The sides of a stove's firebox get too hot to face a wall or a passing leg. Each needs a cover with room air rising behind it.

Measure outwards from the firebox's side face and back from its front. The side is 458 mm high. Near the front, a sheet clip is fixed to it: its root is 43 mm back, and its free edge, 30 mm back, stands about 5 mm off the side. At the rear, a rail offers a screwing face 482.8 mm back, with pilot holes for 4.8 mm screws 18 mm inboard of the side face, 223 mm above the side's lower edge and 190 mm above and below that. The flange of a rear shield goes on top of yours under the same screws.

The stove's top overhangs the side by 40 mm; stay under it. The cover must come off with a screwdriver, from behind. There are two sides to each stove: 6,000 a year.

The cover is a shallow tray of 1.2 mm DC01, laser cut, folded and painted. Its outer face stands 22.5 mm off the firebox, which leaves a 21 mm air gap and keeps it well under the top.

At the front, the sheet turns in to the firebox and then back along it for 14 mm. This lip slips behind the clip, so the front needs no screws. At the rear, a flange lies on the rail and has three 5.5 mm holes. The panel is hooked in at a slight angle, swung home and screwed from behind.

Flanges 12 mm wide stiffen the top and bottom edges. They stop 10.5 mm short of the firebox, so air still enters below and leaves above.

Holes and flanges are symmetrical about mid-height. Turned upside down, the same panel fits the other side.

CAD program (CadQuery, mm):

```python
"""Side panel. The same left and right.

x = 0 is the stove's centre line, so the firebox's side face is at x = 303. y = 0 is the firebox's front.
z = 0 is the panel's mid-height, 223 mm above the lower edge of the firebox's side.
"""

import cadquery as cq

CASE_T = 1.2
M5_CLEAR = 5.5
BODY_X = 303
PANEL_X = 325.5
PANEL_YS = (22, 484)
PANEL_H = 444
PANEL_R = 3
PANEL_LIP = 14
PANEL_FLANGE = 12
SHIELD_X = 272
CASE_SCREW_X = 285
CASE_SCREW_ZS = (-190, 0, 190)

front, rear = PANEL_YS
h, bend = PANEL_H / 2, PANEL_R + CASE_T

# Face, with the front lip and the rear flange
panel = (
    cq.Workplane("XY", origin=(0, 0, bend - h))
    .moveTo(BODY_X, front + PANEL_LIP)
    .lineTo(BODY_X, front + bend)
    .tangentArcPoint((BODY_X + bend, front), relative=False)
    .lineTo(PANEL_X - bend, front)
    .tangentArcPoint((PANEL_X, front + bend), relative=False)
    .lineTo(PANEL_X, rear - bend)
    .tangentArcPoint((PANEL_X - bend, rear), relative=False)
    .lineTo(SHIELD_X + 2, rear)
    .lineTo(SHIELD_X + 2, rear - CASE_T)
    .lineTo(PANEL_X - bend, rear - CASE_T)
    .tangentArcPoint((PANEL_X - CASE_T, rear - bend), relative=False)
    .lineTo(PANEL_X - CASE_T, front + bend)
    .tangentArcPoint((PANEL_X - bend, front + CASE_T), relative=False)
    .lineTo(BODY_X + bend, front + CASE_T)
    .tangentArcPoint((BODY_X + CASE_T, front + bend), relative=False)
    .lineTo(BODY_X + CASE_T, front + PANEL_LIP)
    .close()
    .extrude(2 * (h - bend))
)

# Top and bottom flanges
x = PANEL_X - PANEL_FLANGE
flanges = (
    cq.Workplane("XY", origin=(x, (front + rear) / 2, 0))
    .box(PANEL_FLANGE, rear - front - 4 * bend, PANEL_H, centered=(False, True, True))
    .edges("|Y and >X")
    .fillet(bend)
    .faces("<X or <Y or >Y")
    .shell(-CASE_T)
)

# Case screw holes in the rear flange
holes = (
    cq.Workplane("XZ", origin=(0, rear, 0))
    .pushPoints([(CASE_SCREW_X, z) for z in CASE_SCREW_ZS])
    .circle(M5_CLEAR / 2)
    .extrude(CASE_T)
)

result = panel.union(flanges).cut(holes)
```
